To open a laboratory chiller's bath, the user lifts off a loose lid of 0.4 kg by this grip, often with wet or gloved fingers, which need 20 mm of height under it. It stands on a flat in the middle of the lid, 84 × 24 mm, over two 3.4 mm holes that lie 70.8 apart on the long axis; the lid is 15.7 thick there and can be reached from below. Water-glycol drips on it, the room is at 25 °C, and 1,500 are needed a year.

Four newtons of lid hang on this bow. Taken as a beam over 64 mm, the bar sees 4 × 64 / 4 = 64 N·mm, under 3 MPa, so fingers and moulding set the sizes.

It is moulded in PA6-GF30, stiff enough for a bar 3.8 mm thick in the middle, and strong enough to hold tapping screws. The bow is 78 long, 16 wide and 24.5 high, with 20.7 mm free under the bar. Both faces are crowned and the edges rounded to 1 mm for the fingers.

The bow is open at the bottom and its legs lean inward, so a plain two-part mould forms it upright without slides. The cheeks have 1.5° of draft.

Each leg has a 2.3 mm pilot hole, 15 deep, for a 2.9 × 25 screw from below, which enters it by 25 − 15.7 = 9.3 mm. Two more cored holes beside it keep the 16 × 6 leg from sinking.

CAD program (FreeCAD, mm):

```python
"""Lid handle."""

import math
import FreeCAD as App
import Part
from FreeCAD import Vector

PILOT = 2.3  # for a 2.9 tapping screw
ROOT_R = 0.7
HANDLE_L, HANDLE_W, HANDLE_H, HANDLE_LEG, HANDLE_BAR = 78, 16, 24.5, 6, 3.8
HANDLE_R, HANDLE_LEAN, GRIP_R, GRIP_LEAN, HANDLE_DRAFT = 13, 1.6, 6, 1.2, 1.5  # outside, inside, and the cheeks' draft
LEG_CROWN, BAR_CROWN, HANDLE_EDGE_R = 1, 0.4, 1
HANDLE_CORED = 15
SIDES = (1, -1)
HANDLE_HOLES = [(s * (HANDLE_L - HANDLE_LEG - GRIP_LEAN) / 2, 0) for s in SIDES]


def outline(points, y=0):
    """A polygon of (x, z) points at y; a third number rounds that corner (not the first)."""
    corners = [Vector(p[0], y, p[1]) for p in points]
    edges = []
    last = corners[0]
    for i in range(1, len(points)):
        corner = corners[i]
        if len(points[i]) == 3:
            radius = points[i][2]
            back = (corners[i - 1] - corner).normalize()
            ahead = (corners[(i + 1) % len(corners)] - corner).normalize()
            half = back.getAngle(ahead) / 2
            start = corner + back * (radius / math.tan(half))
            end = corner + ahead * (radius / math.tan(half))
            middle = corner + (back + ahead).normalize() * (radius / math.sin(half) - radius)
            edges.append(Part.LineSegment(last, start).toShape())
            edges.append(Part.Arc(start, middle, end).toShape())
            last = end
        else:
            edges.append(Part.LineSegment(last, corner).toShape())
            last = corner
    edges.append(Part.LineSegment(last, corners[0]).toShape())
    return Part.Wire(edges)


def turned(profile, at):
    """Revolves (radius, z) points about the z axis through at."""
    solid = Part.Face(outline(profile)).revolve(Vector(0, 0, 0), Vector(0, 0, 1), 360)
    return solid.translated(at)


def pilot_hole(at, depth):
    """The cored hole for a tapping screw, with a lead-in of one pitch, along the z axis through at."""
    return turned([(0, 0), (PILOT / 2 + 0.7, 0), (PILOT / 2 + 0.05, 1), (PILOT / 2 - 0.1, depth, ROOT_R), (0, depth)], at)


def arch(x, top, lean, radius, y):
    """A leaning arch with round shoulders, begun a little under its feet."""
    return outline([(x, -1), (x - lean, top, radius), (lean - x, top, radius), (-x, -1)], y)


def handle_cheeks():
    foot, top = HANDLE_W / 2, HANDLE_H + 1
    narrow = foot - top * math.tan(math.radians(HANDLE_DRAFT))
    points = [(-foot, 0), (foot, 0), (narrow, top), (-narrow, top), (-foot, 0)]
    profile = Part.makePolygon([Vector(-HANDLE_L, y, z) for y, z in points])
    return Part.Face(profile).extrude(Vector(2 * HANDLE_L, 0, 0))


x, inner, under = HANDLE_L / 2, HANDLE_L / 2 - HANDLE_LEG, HANDLE_H - HANDLE_BAR
stations = [(k * (HANDLE_W / 2 + 0.1), abs(k) * LEG_CROWN, abs(k) * BAR_CROWN) for k in (-1, 0, 1)]

# a bow that is crowned on both faces
bow = Part.makeLoft([arch(x - leg, HANDLE_H - bar, HANDLE_LEAN, HANDLE_R - leg, y) for y, leg, bar in stations], True, False, False, 8)
grip = Part.makeLoft([arch(inner + leg, under + bar, GRIP_LEAN, GRIP_R + leg, y) for y, leg, bar in stations], True, False, False, 8)
handle = bow.cut(grip).common(handle_cheeks())

cheeks = sorted(handle.Faces, key=lambda f: f.CenterOfMass.y)
handle = handle.makeFillet(HANDLE_EDGE_R, [e for f in (cheeks[0], cheeks[-1]) for e in f.Edges if e.CenterOfMass.z > 1])

holes = []
for x, y in HANDLE_HOLES:
    holes.append(pilot_hole(Vector(x, y, 0), HANDLE_CORED))
    for s in SIDES:  # core the leg
        holes.append(turned([(0, 0), (1.5, 0), (1.2, HANDLE_CORED, 1), (0, HANDLE_CORED)], Vector(x, y + s * (HANDLE_W + 1) / 4, 0)))

result = handle.cut(holes)
Part.show(result)
```
